Left-handed propeller for a small ducted underwater thruster, two per vehicle, 1,000 a year. At 8,000 rpm we hope for 7 N at 0.04 N m; the motor can peak at 0.08 N m and reverses often. Expect grit, weed and salt.

Take z = 0 at the face of the washer it seats on, z along the jet. The shaft there is 3 mm with a flat 1.1 mm from its axis, and ends at z = 18.5. A locking nut 4 mm high goes on behind the propeller. The duct is 35.2 mm inside at z = 4 and narrows evenly to 33.4 mm at z = 26.

Grit and reversals ask for a tough, stiff plastic, so it is moulded in nylon with 30% glass. The diameter is 33 mm. At the blades' middle, z = 6.5, the duct is 35.0 mm, which leaves 1 mm at the tips.

Three blades have a constant pitch of 38 mm, and thin from about 1.6 mm at the hub to 1.2 mm at the tip. Seen along the shaft they don't overlap. The mould's parting can therefore climb through the middle of each blade and fall back in the gap behind it, and two halves open straight with no slides.

The hub is about 10 mm in diameter and 13 mm long, so 1.5 mm of shaft shows beyond the nut. Its bore has a flat to match the shaft. At 0.08 N m the flat carries about 120 N. As drawn, the bore's draft sets the flat 0.07 mm further off the shaft at both ends than in the middle, so only the middle 5 mm or so bears, at some 24 MPa on average and far more at the shaft's edge, and frequent reversals can wear it loose. Before the mould is cut, the flat must lose its draft and lie 1.12 mm from the axis all along. The load then spreads over 13 mm², some 9 MPa on average, which the nylon bears. Thrust at this pitch is an estimate until it is measured.

The model, in CadQuery:

```python
"""Left propeller; z runs along the jet, and z = 0 is the hub's middle, 6.5 mm from the washer's face."""

import math
import cadquery as cq

BORE_DRAFT = 0.6
PROP_D = 33
PROP_PITCH = 38
HUB_D = 10
HUB_L = 13
BLADES, BLADE_W, BLADE_L, BLADE_SECTOR = 3, 12.4, 13.4, 92
PROP_THREAD = 3
PROP_FLAT = 1.1


def lean(height, degrees):
    return height * math.tan(math.radians(degrees))


def under_blades(hand, reach):
    """What lies under a propeller's parting, which climbs through the middle of each blade and falls again in the gap behind it."""
    rise, step = hand * PROP_PITCH * BLADE_SECTOR / 720, 360 / BLADES
    ramps = []
    for k in range(BLADES):
        for start, angle, first in ((k * step - BLADE_SECTOR / 2, BLADE_SECTOR, -rise), (k * step + BLADE_SECTOR / 2, step - BLADE_SECTOR, rise)):
            rails = [
                cq.Wire.makeHelix(abs(2 * rise) * 360 / angle, abs(2 * rise), r, lefthand=first > 0).Edges()[0]
                for r in (HUB_D / 2 - 1.5, reach)
            ]
            place = cq.Location(cq.Vector(0, 0, -abs(rise)), cq.Vector(0, 0, 1), start + angle * (first > 0))
            ramp = cq.Face.makeRuledSurface(*rails).moved(place)
            ramps.append(cq.Solid.extrudeLinear(ramp, cq.Vector(0, 0, -60)))
    return ramps


def hub_cone(bottom, top):
    cone = cq.Solid.makeCone(bottom, top, HUB_L, cq.Vector(0, 0, -HUB_L / 2), cq.Vector(0, 0, 1))
    return cq.Workplane(obj=cone).rotate((0, 0, 0), (0, 0, 1), 60)


def bore_outline(z, growth):
    """The flatted bore's outline at height z, grown all round."""
    radius, flat = PROP_THREAD / 2 + 0.02 + growth, PROP_FLAT + 0.02 + growth
    half = math.sqrt(radius**2 - flat**2)
    return (
        cq.Workplane("XY", origin=(0, 0, z))
        .moveTo(flat, half)
        .threePointArc((-radius, 0), (flat, -half))
        .close()
        .val()
    )


hand = -1

twist = 140
rise = PROP_PITCH * twist / 360
blade = (
    cq.Workplane("XY", origin=(0, 0, -rise / 2))
    .transformed(rotate=(0, 0, -hand * twist / 2))
    .polyline([(3, -0.9), (PROP_D / 2 + 1, -1.8), (PROP_D / 2 + 1, 1.8), (3, 0.9)])
    .close()
    .twistExtrude(rise, hand * twist)
)
blade = blade.intersect(
    cq.Workplane("XY")
    .center((PROP_D - BLADE_L) / 2, 0)
    .ellipse(BLADE_L / 2, BLADE_W / 2)
    .extrude(HUB_L, both=True)
)

draft = lean(HUB_L, BORE_DRAFT)
ramps = under_blades(hand, HUB_D)
under = ramps[0].fuse(*ramps[1:]).clean()
part = (
    hub_cone(HUB_D / 2, HUB_D / 2 + draft)
    .intersect(cq.Workplane(obj=under))
    .union(hub_cone(HUB_D / 2 - draft, HUB_D / 2 - 2 * draft))
)
for k in range(BLADES):
    part = part.union(blade.rotate((0, 0, 0), (0, 0, 1), k * 360 / BLADES))
for end in (HUB_L, -HUB_L):
    bore = cq.Solid.makeLoft([bore_outline(0, 0), bore_outline(end, draft)])
    part = part.cut(cq.Workplane(obj=bore))

result = part
```
